Datum: spin axis, x rearward, z from the floor.
- Covers a laser range finder that turns at 300 rpm in a robot's turret; keeps dust and stray light off it.
- Turntable below: 53 mm across, top at z 71.5, with 2.5 mm screw holes at y ±21.3, reached from beneath.
- Range finder: x −13 to 15.5, y ±16.5, top at z 87.6. Two lens barrels, 6.6 across, at y ±11, z 83.6, point forward and end at x −19. They need a free view.
- Fixed turret round it: radius 28.5, ceiling z 91.
- Must run without visible wobble.
- Indoor dust, 5 to 40 °C; no outside load.
- 50,000 a year.

Nothing loads the hood, so it only has to be light, dark and round. It is a black ABS cup, injection moulded with a 1.6 mm wall. It is 53 mm across at the foot, like the turntable, and its top is at z 90. That leaves 2 mm to the turret at the side and 1 mm above. Inside, the range finder has 0.8 mm overhead.

Two 4.8 mm bosses hang from the roof at y ±21.3 and stand on the turntable. Screws of 2.2 mm come up from beneath, so no heads stand in the narrow space above. The bosses lie opposite each other and balance. A 3 mm web ties each to the wall, and their roots at the roof are rounded by 0.8 mm.

Two 7 mm holes face the lenses and are just larger than the 6.6 mm barrels, so little dust or side light gets in. Two side pins in the mould form them; everything else draws along the axis.

CAD program (CadQuery, mm):

```python
"""Scanner hood."""

import math
import cadquery as cq


def both(*places):
    """The places on the left side, then on the right."""
    return [(x, side * y) for side in (-1, 1) for x, y in places]


DRAFT = 0.6
WALL = 2.0
ROOT = 0.8
SMALL_PILOT = 1.75
SMALL_BOSS = 4.8
TURRET_TOP = 94.0
SCAN_R = 26.5
SCAN_TABLE_Z = 69.5
SCAN_EYE_Z = 83.6
HOOD_SCREWS = both((0, 21.3))
EYES = (-11, 11)
EYE_D = 7.0


def taper(height, angle=DRAFT):
    return abs(height) * math.tan(math.radians(angle))


low, high, wall = SCAN_TABLE_Z + WALL, TURRET_TOP - 4, 1.6

# Drafted cap with a rounded top edge
hood = (
    cq.Workplane("XZ")
    .polyline([
        (0, high),
        (SCAN_R - taper(high - low), high),
        (SCAN_R, low),
        (SCAN_R - wall, low),
        (SCAN_R - wall - taper(high - low), high - wall),
        (0, high - wall),
    ])
    .close()
    .revolve(360, (0, 0), (0, 1))
    .edges(">Z")
    .fillet(ROOT + wall)
)

# Screw bosses, each tied to the wall by a rib
bosses = (
    cq.Workplane("XY", origin=(0, 0, high - 1))
    .pushPoints(HOOD_SCREWS)
    .circle(SMALL_BOSS / 2)
    .extrude(low - (high - 1), taper=DRAFT)
)
ribs = (
    cq.Workplane("XY", origin=(0, 0, high - 1.2))
    .pushPoints(both((0, SCAN_R - 2.7)))
    .rect(3, 3)
    .extrude(low - (high - 1.2), taper=DRAFT)
)
hood = hood.union(bosses).union(ribs)

# Root radius all round the ceiling
hood = (
    hood.faces(cq.selectors.NearestToPointSelector((0, 0, high - wall)))
    .edges()
    .fillet(ROOT)
)

# Drafted holes for tapping screws, a little wider at the mouth
pilots = (
    cq.Workplane("XY", origin=(0, 0, low))
    .pushPoints(HOOD_SCREWS)
    .circle((SMALL_PILOT + 0.1) / 2)
    .extrude(high - 4 - low, taper=0.7)
)

# Eye holes through the wall
eyes = (
    cq.Workplane("YZ", origin=(-30, 0, 0))
    .pushPoints([(y, SCAN_EYE_Z) for y in EYES])
    .circle(EYE_D / 2)
    .extrude(15)
)

result = hood.cut(pilots).cut(eyes)
```
